A slide-in drone battery, 28 x 70 mm in plan, needs an upper half for its case that can be closed by hand without screws. Taking the seam as z 0, the centre line as x 0 and the inner end as y 0 (mm), the lower case has four upright clips, 7.6 wide and 4 high, at y 7.5 and 62.5, inner faces at x ±12.97, each with a window 4.7 wide whose upper edge is at z 2.6; a circuit board lies with its top at z -2.6, and carries a charging socket that needs 0.6 above the seam over x ±4.1 and two terminals at x ±8.5, y 2.9 to 3.4, 4.6 wide and up to z 3, which spring fingers push inward with 3.5 N. The cell's top is at z 2.35 under a 4 mm foam pad, the tunnel allows z 6.1, and the latch leaf under the case, top at z -8 below a floor opening 11.6 wide from y 54.4 to 67.8, must rise 0.9 at y 58 to release but be stopped soon after, against up to 15 N; 500,000 a year.

ABS suits the snaps, and a 0.95 mm wall leaves room for the foam under a lid 6 mm high. The pad is squeezed from 4 to 2.7 mm, which holds the cell down and lets it swell.

Four ramped nubs, 4.4 mm wide, spring the clips out and then sit 0.48 mm behind their windows' edges. The mould's two halves meet on them, so it opens straight.

The terminals would otherwise lean on their solder joints. A gusseted rib stands within 0.12 mm behind each one, and its foot rests on the board and holds it down. The end wall is open in front of the terminals and round the socket.

At y 59.5 a post reaches down to z -6.5, past the cell and through the case floor. The leaf can rise 1.5 mm, enough to free the latch, and then meets the post. Even 15 N on its 4 x 1.1 mm tip is only 3.4 MPa.

The part in FreeCAD (millimetres):

```python
"""Battery lid, placed as in the aircraft: the brief's z 0 (the seam) is z 22 here, and its y 0 (the inner end) is y -10.5."""

import FreeCAD as App
import Part
from FreeCAD import Vector
import math

CASE_WALL = 0.95
DRAFT = 1
LEAN, PIN_LEAN = math.tan(math.radians(DRAFT)), math.tan(math.radians(0.6))
PACK_HALF, PACK_Y, PACK_Z, PACK_SEAM = 14, (-10.5, 59.5), (16.4, 28), 22
PACK_CLIP_Y = (-3, 52)
LATCH_STOP_Y = 49
LATCH_STOP_Z = 15.5
GUARD_Z = 18.6
TERMINAL_X, TERMINAL_Y, TERMINAL_W, TERMINAL_T = 8.5, -7.6, 4.6, 0.5
BOARD_T = 0.8


def oblong(half, y0, y1, r, z, inside=0):
    """The wire of an oblong with rounded corners, set in by inside."""
    x, y0, y1, r = half - inside, y0 + inside, y1 - inside, r - inside
    k = r * (1 - math.sqrt(0.5))

    def line(a, b):
        return Part.LineSegment(Vector(*a, z), Vector(*b, z)).toShape()

    def arc(a, b, c):
        return Part.Arc(Vector(*a, z), Vector(*b, z), Vector(*c, z)).toShape()

    return Part.Wire([
        line((-x + r, y0), (x - r, y0)),
        arc((x - r, y0), (x - k, y0 + k), (x, y0 + r)),
        line((x, y0 + r), (x, y1 - r)),
        arc((x, y1 - r), (x - k, y1 - k), (x - r, y1)),
        line((x - r, y1), (-x + r, y1)),
        arc((-x + r, y1), (-x + k, y1 - k), (-x, y1 - r)),
        line((-x, y1 - r), (-x, y0 + r)),
        arc((-x, y0 + r), (-x + k, y0 + k), (-x + r, y0)),
    ])


def drafted(size, z0, z1, inside=0):
    """An oblong that holds at z0 and draws in toward z1."""
    return Part.makeLoft([oblong(*size, z0, inside), oblong(*size, z1, inside + abs(z1 - z0) * LEAN)], True, True)


def fin(xs, ys, root, tip, lean=LEAN):
    """A rib, or the steel that cores a slot: xs by ys at its tip, drafted toward its root."""
    (x0, x1), (y0, y1) = xs, ys
    rims = []
    for z, g in ((root, abs(tip - root) * lean), (tip, 0)):
        points = [Vector(x0 - g, y0 - g, z), Vector(x1 + g, y0 - g, z), Vector(x1 + g, y1 + g, z), Vector(x0 - g, y1 + g, z)]
        rims.append(Part.makePolygon(points + points[:1]))
    return Part.makeLoft(rims, True, True)


def block(xs, ys, zs):
    return Part.makeBox(xs[1] - xs[0], ys[1] - ys[0], zs[1] - zs[0], Vector(xs[0], ys[0], zs[0]))


def about(middle, width):
    return middle - width / 2, middle + width / 2


def across(profile, half=60):
    """A (y, z) profile drawn out along x."""
    points = [Vector(-half, y, z) for y, z in profile]
    return Part.Face(Part.makePolygon(points + points[:1])).extrude(Vector(2 * half, 0, 0))


def along(profile, ys):
    """An (x, z) profile drawn out along y."""
    points = [Vector(x, ys[0], z) for x, z in profile]
    return Part.Face(Part.makePolygon(points + points[:1])).extrude(Vector(0, ys[1] - ys[0], 0))


def pair(shape):
    """A feature on the left and its mirror image on the right."""
    return [shape, shape.mirror(Vector(0, 0, 0), Vector(1, 0, 0))]


CLIP_W, CLIP_WINDOW_W, CLIP_CATCH_Z = 7.6, 4.8, 24.6
CLIP_X = PACK_HALF - CASE_WALL - 0.2
TERMINAL_WINDOW_TOP = 25.4


def pack_half(z, inside=0):
    """The upper half of the battery's case, from its seam to z; with inside, the room in it."""
    half = drafted((PACK_HALF, *PACK_Y, 1.3), PACK_SEAM - inside, z - inside, inside - inside * LEAN)
    if not inside:
        half = half.makeFillet(0.6, [e for e in half.Edges if e.BoundBox.ZMin > z - 0.1])
    width = CLIP_W + 0.3 + 2 * inside
    slots = []
    for y in PACK_CLIP_Y:
        slots += pair(fin((CLIP_X - inside, PACK_HALF + 2), about(y, width), z + 1, PACK_SEAM - inside))
    return half.cut(slots)


def terminal_windows(z):
    return pair(block(about(TERMINAL_X, TERMINAL_W + 0.2), (PACK_Y[0] - 20, PACK_Y[0] + 1.2), (2 * PACK_SEAM - z, z)))


def socket_window():
    """The mouth for a micro-USB B plug."""
    return block((-4.1, 4.1), (PACK_Y[0] - 20, PACK_Y[0] + 1.2), (GUARD_Z + BOARD_T - 0.2, PACK_SEAM + 0.6))


def make_battery_lid():
    top = PACK_Z[1]
    lid = pack_half(top).cut(pack_half(top, CASE_WALL))
    nub = [(CLIP_X - 0.4, PACK_SEAM), (CLIP_X + 0.02, PACK_SEAM), (CLIP_X + 0.6, CLIP_CATCH_Z - 0.6), (CLIP_X + 0.6, CLIP_CATCH_Z - 0.04), (CLIP_X - 0.4, CLIP_CATCH_Z - 0.04)]
    lid = lid.fuse([twin for y in PACK_CLIP_Y for twin in pair(along(nub, about(y, CLIP_WINDOW_W - 0.4)))]).removeSplitter()
    lid = lid.cut(terminal_windows(TERMINAL_WINDOW_TOP) + [socket_window()])
    # ribs that back the terminals and hold the board down, and a post that stops the latch
    y, foot = TERMINAL_Y + TERMINAL_T + 0.12, GUARD_Z + BOARD_T
    gusset = across([(y - 1, foot), (y + 1.6, foot), (y + 1.7, foot + 1.6), (y + 4.5, top), (y - 1, top)])
    ribs = pair(fin(about(TERMINAL_X + 1.2, CASE_WALL), (y, y + 5), top - 0.5, foot).common(gusset))
    post = fin((-2, 2), about(LATCH_STOP_Y, CASE_WALL + 0.15), top - 0.5, LATCH_STOP_Z, PIN_LEAN)
    return lid.fuse(ribs + [post]).removeSplitter()


result = make_battery_lid()
Part.show(result)
```
